- Turning outer cup of a gearless wheel motor; it carries the magnets and drives the wheel with 10 N·m at peak.
- Datum: wheel axis, at the tyre's middle plane; z outward (mm).
- Magnet ring: 121.9 outside, from z = −23 to 7. It runs 0.5 from the fixed stator.
- Outer bearing: 17 × 35 × 10, from z = 13 to 23; its outer ring turns with this part.
- Inner cover: its 121.92 spigot enters the mouth at z = −29 as far as the magnets, with an O-ring. Six M4 screws on a 137 circle.
- Wheel: five M5 bolts on a 104 circle, faces at z = 27, centred on a 43 pilot that ends at z = 29.5.
- The rim leaves 149 of diameter free.
- Shock of 430 N on the tyre; mud and hose water outside, dry inside.
- 10,000 a year.

A 0.5 mm air gap rules this part. The magnet seat, the bearing seat and the mouth must share one axis, so all three are turned in one chucking. Apart from the threaded holes, everything else can stay as cast. At 10,000 a year I die-cast the cup in A380 and leave stock only on those faces; turning it from bar would make mostly chips.

The magnets stop on a step at z = 7. The bearing seat is bored to 34.98 mm, a press fit for the ring that turns.

The end wall is 3.5 mm thick. Five 10 mm bosses stand on it to meet the wheel at z = 27. Their threads are 9.7 mm deep, and the drill's point stops about 1.3 mm short of the inside, so no bolt hole leaks. At peak torque each bolt circle position passes only 10 / (5 × 0.052) = 38 N.

Six ears, 7 mm thick, take the cover's screws outside the O-ring, which keeps those holes out of the dry space. They reach 73.2 mm radius, inside the rim.

The model, in FreeCAD:

```python
"""Motor housing."""

import math
import FreeCAD as App
import Part
from FreeCAD import Vector

RIM_WEB_Z = 27
WHEEL_BOLTS, WHEEL_BOLT_R, WHEEL_BOSS_D = 5, 52, 10
CAN_R, CAN_BORE_R = 65, 61
CAN_MOUTH_Z, CAN_END_Z = -29, 13
CAN_WALL = 3.5
CAN_PILOT_R, CAN_PILOT_Z = 21.5, 29.5
MAGNET_Z = (-23, 7)
COVER_SCREWS, COVER_SCREW_R = 6, 68.5
HUB_BEARING = (17, 35, 10)  # 6003-2RS
HOUSING_SEAT_D = HUB_BEARING[1] - 0.02


def around(radius, count, start=0):
    return [(radius * math.cos(a), radius * math.sin(a)) for a in (math.radians(start + 360 * k / count) for k in range(count))]


WHEEL_BOLT_AT = around(WHEEL_BOLT_R, WHEEL_BOLTS, 180)
COVER_SCREW_AT = around(COVER_SCREW_R, COVER_SCREWS, 0)


def moved_in(points, inset):
    """The same outline, counter-clockwise and moved inward by inset."""
    if sum(a[0] * b[1] - a[1] * b[0] for a, b in zip(points, points[1:] + points[:1])) < 0:
        points = points[::-1]
    moved = []
    for corner, radius, _, _, turn, inward in bends(points):
        place = corner + inward * (inset / math.cos(turn / 2))
        moved.append((place.x, place.y, radius and max(radius - math.copysign(1, turn) * inset, 0.5)))
    return moved


def bends(points):
    """For each corner: its place and radius, the ways in and out, the angle between them, and the bisector to the left."""
    corners = [Vector(u, v, 0) for u, v, _ in points]
    for k, corner in enumerate(corners):
        come, go = (corner - corners[k - 1]).normalize(), (corners[(k + 1) % len(corners)] - corner).normalize()
        yield corner, points[k][2], come, go, math.atan2(come.cross(go).z, come.dot(go)), Vector(-come.y - go.y, come.x + go.x, 0).normalize()


def outline(points, inset=0):
    """The wire through rounded corners, moved inward by inset."""
    ends = []
    for corner, radius, come, go, turn, inward in bends(moved_in(points, inset)):
        reach = radius * math.tan(abs(turn) / 2)
        ends.append((corner - come * reach, corner + inward * math.copysign(radius / math.cos(turn / 2) - radius, turn), corner + go * reach, radius))
    edges = []
    for (start, middle, end, radius), following in zip(ends, ends[1:] + ends[:1]):
        if radius:
            edges.append(Part.Arc(start, middle, end).toShape())
        edges.append(Part.LineSegment(end, following[0]).toShape())
    return Part.Wire(edges)


def drafted(points, z0, z1, lean):
    """The outline at z0, narrowing toward z1."""
    bottom = outline(points).translated(Vector(0, 0, z0))
    top = outline(points, lean * abs(z1 - z0)).translated(Vector(0, 0, z1))
    return Part.makeLoft([bottom, top], True, True)


def rod(at, d, z0, z1, lean):
    """A round post of diameter d at z1, growing toward its root at z0."""
    return Part.makeCone(d / 2 + lean * (z1 - z0), d / 2, z1 - z0, Vector(at[0], at[1], z0))


def turned(profile):
    """A profile (radius, z[, corner radius]), revolved about Z."""
    wire = outline([(*p, 0)[:3] for p in profile]).rotated(Vector(0, 0, 0), Vector(1, 0, 0), 90)
    return Part.Face(wire).revolve(Vector(0, 0, 0), Vector(0, 0, 1), 360)


def housing_casting():
    """The rotor's cup with its ears and wheel bosses."""
    mouth, top, seat, bore = CAN_MOUTH_Z, CAN_END_Z + CAN_WALL, HOUSING_SEAT_D / 2, CAN_BORE_R
    floor = CAN_END_Z + HUB_BEARING[2]
    cup = turned([(CAN_R + 0.9, mouth), (CAN_R - 0.2, top, 4), (CAN_PILOT_R + 1.6, top, 1.5), (CAN_PILOT_R + 1.2, RIM_WEB_Z), (CAN_PILOT_R, RIM_WEB_Z), (CAN_PILOT_R - 0.2, CAN_PILOT_Z, 1), (0, CAN_PILOT_Z),
                  (0, floor + 2.5), (14, floor + 2.5, 0.8), (14.3, floor), (seat, floor), (seat, CAN_END_Z + 0.5), (seat + 0.5, CAN_END_Z), (bore - 2.4, CAN_END_Z, 1.5),
                  (bore - 2, MAGNET_Z[1]), (bore, MAGNET_Z[1]), (bore, mouth + 0.8), (bore + 0.5, mouth)])
    ear = drafted([(63, -7, 0), (73.2, -4.4, 4), (73.2, 4.4, 4), (63, 7, 0)], mouth, mouth + 7, lean=0.04)
    ears = [ear.rotated(Vector(0, 0, 0), Vector(0, 0, 1), 360 * k / COVER_SCREWS) for k in range(COVER_SCREWS)]
    bosses = [rod(at, WHEEL_BOSS_D, top - 1, RIM_WEB_Z, 0.05) for at in WHEEL_BOLT_AT]
    return cup.fuse(ears + bosses).removeSplitter()


WHEEL_TAP = (4.2, 11.4, 9.7)  # drill, its depth, thread depth

# The turning cup of the hub motor, with the seats of magnet ring and outer bearing
drill, depth, thread = WHEEL_TAP
tap = turned([(0, 0), (2.5, 0), (2.5, -thread), (drill / 2, -thread), (drill / 2, -depth), (0, -depth - 0.3 * drill)])
taps = [tap.translated(Vector(*at, RIM_WEB_Z)) for at in WHEEL_BOLT_AT]
screw_holes = [Part.makeCylinder(2, 2 * -CAN_MOUTH_Z + 2, Vector(*at, CAN_MOUTH_Z - 1)) for at in COVER_SCREW_AT]
housing = housing_casting().cut(taps + screw_holes)

result = housing
Part.show(result)
```
